- Job: keep most falling grit off the screw and rails of a positioning stage, and bear a leaning hand of 200 N anywhere.
- It rests on two end blocks 413 mm apart, 16 and 30 mm deep, whose tops are level. That level is the height datum.
- M4 threads in the blocks: 29 mm each side of the centreline, 7 mm in from the inner edge of the shallow block and 11 mm in from that of the deep one.
- The carriage passes along the whole gap. Its wings are 72 mm apart inside. Its deck lies 3 mm below the datum, with two channels 10 mm wide and 6 mm deep, centred 31 mm each side.
- A tooling plate passes 10 mm above the datum.
- Dry laboratory air; 300 a year.

The difficulty is stiffness: the span is 413 mm and there are only 3 mm above the carriage. A flat 3 mm plate would bend nearly 7 mm at mid-span even with clamped ends.

The carriage's two channels offer the missing depth. I put a rib 6 mm wide and 7 mm high in each, which leaves 2 mm below it and 2 mm either side. The section's second moment rises from about 160 to 2,000 mm⁴. With free ends, the hand then causes 200 N × 413 mm / 4 = 20.7 N m and about 74 MPa, and the cover would sink 2.2 mm, so it depends on the screwed ends to stay off the carriage; that needs a test.

The section is constant, so it is extruded in 6063, sawn to 440 mm and anodised. At 70 mm wide it clears each wing by 1 mm. The ribs are milled off at both ends, where the plate lies on the blocks.

The part in build123d (millimetres):

```python
"""Cover."""

from build123d import *

CLEAR = {3: 3.4, 4: 4.5, 5: 5.5}
CARRIAGE_W = 90
WING_W = 9
RIB_WAY_W = 10
COVER_L = 440
COVER_W = 70
COVER_T = 3
COVER_GROOVES, COVER_PITCH, COVER_GROOVE_W, COVER_GROOVE_DEEP = 11, 6.55, 1.2, 0.6
COVER_RIB_X, COVER_RIB_W, COVER_RIB_H, COVER_RIB_L = CARRIAGE_W / 2 - WING_W - RIB_WAY_W / 2, 6, 7, 400  # two ribs carry a leaning hand
COVER_SCREW_X, COVER_END = 29, 4.5
DOWN = (Align.CENTER, Align.CENTER, Align.MAX)


def cover_section():
    with BuildSketch() as section:
        Rectangle(COVER_W, COVER_T, align=(Align.CENTER, Align.MIN))
        with Locations((-COVER_RIB_X, 0), (COVER_RIB_X, 0)):
            Rectangle(COVER_RIB_W, COVER_RIB_H, align=(Align.CENTER, Align.MAX))
        fillet(section.vertices(), 0.4)
        with Locations((0, COVER_T)):
            with GridLocations(COVER_PITCH, 1, COVER_GROOVES, 1):
                Polygon((-COVER_GROOVE_W / 2, 0), (0, -COVER_GROOVE_DEEP), (COVER_GROOVE_W / 2, 0), align=None, mode=Mode.SUBTRACT)
    return section.sketch


section = Plane.XZ * cover_section()
with BuildPart() as cover:
    extrude(section, amount=COVER_L / 2, both=True)
    with GridLocations(1, COVER_RIB_L + COVER_L, 1, 2):  # the ends lie flat on the end blocks
        Box(COVER_W, COVER_L, COVER_RIB_H, align=DOWN, mode=Mode.SUBTRACT)
    with GridLocations(2 * COVER_SCREW_X, COVER_L - 2 * COVER_END, 2, 2):
        Hole(CLEAR[4] / 2)

result = cover.part
```
